This is the wheel end of a driven axle, 200 a year, for a 42 kg floor machine. Positions run outward from the end face of the axle tube. The tube has a 16.3 mm bore, 31 mm deep, and a 5 mm cross pin at -15. A toothed pulley with a 17 mm bore and a 5 mm key sits from 4.5 to 33.5, its key from 12 to 32. A ball bearing, 15 mm bore and 7 mm wide, has its inner face at 49. A loose spacer, 15.2 mm bore and 19 mm outside, fills the room from the bearing at 56 to the wheel at 66. A 15 mm wheel bore with a 5 mm key lies from 66 to 80, and a washer with an M6 screw closes it at 80. The pulley brings up to 8 N m; its belt runs on a pitch radius of 19.1 mm, with its middle at 14. The axle's other bearing is 1001 mm away, middle to middle. One wheel may carry the whole machine for a moment, 24 mm outside the bearing's middle.

Everything here is round and in line, so the piece is turned from C45 bar, with two keyseats milled afterwards. The diameters fall toward the outside, 17, 15.01 and 14.97 mm, so pulley, bearing and wheel all go on from the wheel end. The step from 17 to 15 mm at position 49 is the bearing's shoulder. The journal grips the bearing; the wheel seat is a little smaller, so the wheel comes off by hand.

The spigot is 30 mm long and 0.012 mm over the bore. The cross pin goes through it, so torque to the far wheel doesn't rest on the press fit.

Bending at the bearing is 412 N × 24 mm = 9.9 N m, or 30 MPa in 15 mm. The belt pulls with 8 N m / 19.1 mm = 419 N, which adds 15 N m at the cross pin. With the wheel's 9.2 N m there, both taken the same way, that is 24 N m, or about 120 MPa beside the hole, still well below the 300 MPa at which C45 yields. The wheel's keyseat starts at 66, clear of the bearing, and runs out at the end. The stub stops at 79.5, so the washer clamps the wheel and not the stub. Its end is tapped M6, 18 mm deep.

The part in build123d (millimetres):

```python
"""Drive stub, along z from the middle of the machine; the axle tube's end face, position 0 in the brief, lies at z = 448."""

from build123d import *

LEAD_IN, BEARING_GRIP, SPIGOT_GRIP = 0.5, 0.01, 0.012
BODY_HALF = 500
WEB = (14, 28)
AXLE_D, JOURNAL_D, WHEEL_SEAT_D = 17, 15, 14.97
AXLE_HALF, AXLE_THREAD = BODY_HALF + WEB[1] - 0.5, 18
TUBE_HALF = 448
SPIGOT_D = 16.3
SPIGOT_L = 30
CROSS_PIN_D = 5
CROSS_PIN_Z = TUBE_HALF - SPIGOT_L / 2
KEY_W = 5
KEY_SINK = 3
WHEEL_KEY_L, PULLEY_KEY_L = 14, 20
BEARINGS = {"6902": (15, 19.2, 28, 7), "F688": (8, 10.6, 16, 5), "625": (5, 8.5, 16, 5), "F625": (5, 8.5, 16, 5)}  # bore, inner ring, outside, width
FLANGE_T = 4
FEED_BELT_X = 462


def side(x):
    """Sketches in y and z, facing right."""
    return Plane.YZ.offset(x)


def level(z):
    """Sketches in x and y, facing up."""
    return Plane.XY.offset(z)


def on(plane, points, way=1):
    """Places on a plane, facing along its normal or against it."""
    return [plane.location * Pos(*p) * Rot(0 if way > 0 else 180, 0, 0) for p in points]


def outline(plane, corners):
    """A polygon; a corner's third number is its radius."""
    with BuildSketch(plane) as sketch:
        Polygon(*(c[:2] for c in corners), align=None)
        for u, v, *radius in corners:
            if radius:
                fillet(sketch.vertices().sort_by_distance((u, v, 0))[0], *radius)
    return sketch.sketch


def slots(plane, points, length, width, angle=0):
    """Slots with round ends."""
    with BuildSketch(plane) as sketch:
        with Locations(*points):
            SlotOverall(length, width, rotation=angle)
    return sketch.sketch


def holes(plane, points, d, depth):
    """Holes from a face."""
    with Locations(*on(plane, points)):
        Hole(d / 2, depth)


def turned(profile, mode=Mode.ADD):
    """A profile of radii and heights, revolved about z."""
    revolve(outline(Plane.XZ, profile), Axis.Z, mode=mode)


ORIGIN = [(0, 0)]
CUT = Mode.SUBTRACT
WHEEL_KEY_Z, AXLE_BEARING_Z = sum(WEB) / 2, FLANGE_T - BEARINGS["6902"][3]
PULLEY_KEY_X = FEED_BELT_X + 8
WHEEL_KEYSEAT = (JOURNAL_D / 2 - KEY_SINK, BODY_HALF + WHEEL_KEY_Z + KEY_W, WHEEL_KEY_L + 2 * KEY_W)  # floor, middle, length
PULLEY_KEYSEAT = (AXLE_D / 2 - KEY_SINK, PULLEY_KEY_X, PULLEY_KEY_L)


def stub_profile():
    """Spigot, body, bearing journal and wheel seat, measured from the middle of the machine."""
    start, shoulder = TUBE_HALF - SPIGOT_L, BODY_HALF + AXLE_BEARING_Z
    spigot, body, journal, wheel = (d / 2 for d in (SPIGOT_D + SPIGOT_GRIP, AXLE_D, JOURNAL_D + BEARING_GRIP, WHEEL_SEAT_D))
    return [(spigot - LEAD_IN, start), (spigot, start + 2), (spigot, TUBE_HALF), (body, TUBE_HALF), (body, shoulder), (journal, shoulder), (journal, BODY_HALF + FLANGE_T + 1),
            (wheel, BODY_HALF + FLANGE_T + 2), (wheel, AXLE_HALF - LEAD_IN), (wheel - LEAD_IN, AXLE_HALF)]


keyseats = [WHEEL_KEYSEAT, PULLEY_KEYSEAT]

with BuildPart() as part:
    turned([(0, TUBE_HALF - SPIGOT_L), *stub_profile(), (0, AXLE_HALF)])
    holes(level(AXLE_HALF), ORIGIN, 6, AXLE_THREAD)
    holes(side(0), [(0, CROSS_PIN_Z)], CROSS_PIN_D, AXLE_D)
    for floor, middle, length in keyseats:
        extrude(slots(side(floor), [(0, middle)], length, KEY_W, 90), KEY_W, mode=CUT)

result = part.part
```
